We need the piece that guides and seals a piston rod where it leaves a small air cylinder. Take the shoulder that it stands on as the datum. The aluminium housing has a seat of 11.0 mm diameter from there up to the cylinder's floor at 2.7 mm, and an 8 mm hole below for the rod.

The rod is 4.95 mm in diameter, hardened and ground, and moves 6.35 mm at up to 0.5 m/s. Above is air at 0.3 to 7 bar with some condensate, below is greased gearing. Seal friction must be low, as the piston has only 5.4 N at 0.3 bar.

At the end of its stroke the piston lands on this piece, 3.95 mm above the datum, and pushes with 128 N. Its flat face has a central opening of 5.6 mm. Quantity: 1,000 a year.

Guide, seal carrier and end stop share one turned piece of phosphor bronze, which runs well on a hardened rod and does not rust in condensate. Seat, bore and groove are turned in one chucking, so they are concentric; the stop face follows in a second.

The outside is 11.04 mm, a 0.04 mm press in the seat, with retaining compound to keep air from leaking past it. The bore is 5.0 mm, which leaves the rod 0.05 mm; the press closes the lower land by about 0.01 mm, so about 0.04 mm is left there. The height of 3.95 mm sets the piston's stop.

A groove of 7.6 mm diameter and 2.0 mm width lies in the middle, for a U-cup 1.8 mm wide. Its thin lip drags less than a squeezed O-ring. That leaves a land of 0.7 mm on either side to guide the rod.

The piston meets a ring between 5.6 and 10.4 mm diameter, about 61 mm², so 128 N presses with 2 MPa. Both outer edges have 0.3 mm chamfers, and the lower one leads it into its seat.

CAD program (FreeCAD, mm):

```python
"""Rod bush."""

import FreeCAD as App
import Part
from FreeCAD import Vector

EDGE = 0.25
LEAD_IN = 0.3
STROKE = 6.35  # of the piston
PISTON_Z = 37.5
GLAND_W = 2.0
BUSH_SEAT_D = 11.0
BUSH_Z = 27.2
BUSH_D, BUSH_BORE, BUSH_GROOVE_D = BUSH_SEAT_D + 0.04, 5.0, 7.6
BUSH_H = PISTON_Z - STROKE - BUSH_Z  # the piston lands on it at the end of its stroke


def sunk_through(d, length, edge):
    """A through hole from z = 0 down to -length, with both mouths chamfered."""
    r = d / 2
    hole = Part.makeCylinder(r, length, Vector(0, 0, -length))
    top = Part.makeCone(r, r + edge, edge, Vector(0, 0, -edge))
    bottom = Part.makeCone(r + edge, r, edge, Vector(0, 0, -length))
    return hole.multiFuse([top, bottom]).removeSplitter()


bush = Part.makeCylinder(BUSH_D / 2, BUSH_H)
bush = bush.makeChamfer(LEAD_IN, [e for e in bush.Edges if isinstance(e.Curve, Part.Circle)])
bush = bush.cut(sunk_through(BUSH_BORE, BUSH_H, EDGE).translated(Vector(0, 0, BUSH_H)))
bush = bush.cut(Part.makeCylinder(BUSH_GROOVE_D / 2, GLAND_W, Vector(0, 0, (BUSH_H - GLAND_W) / 2)))

result = bush.removeSplitter()
Part.show(result)
```
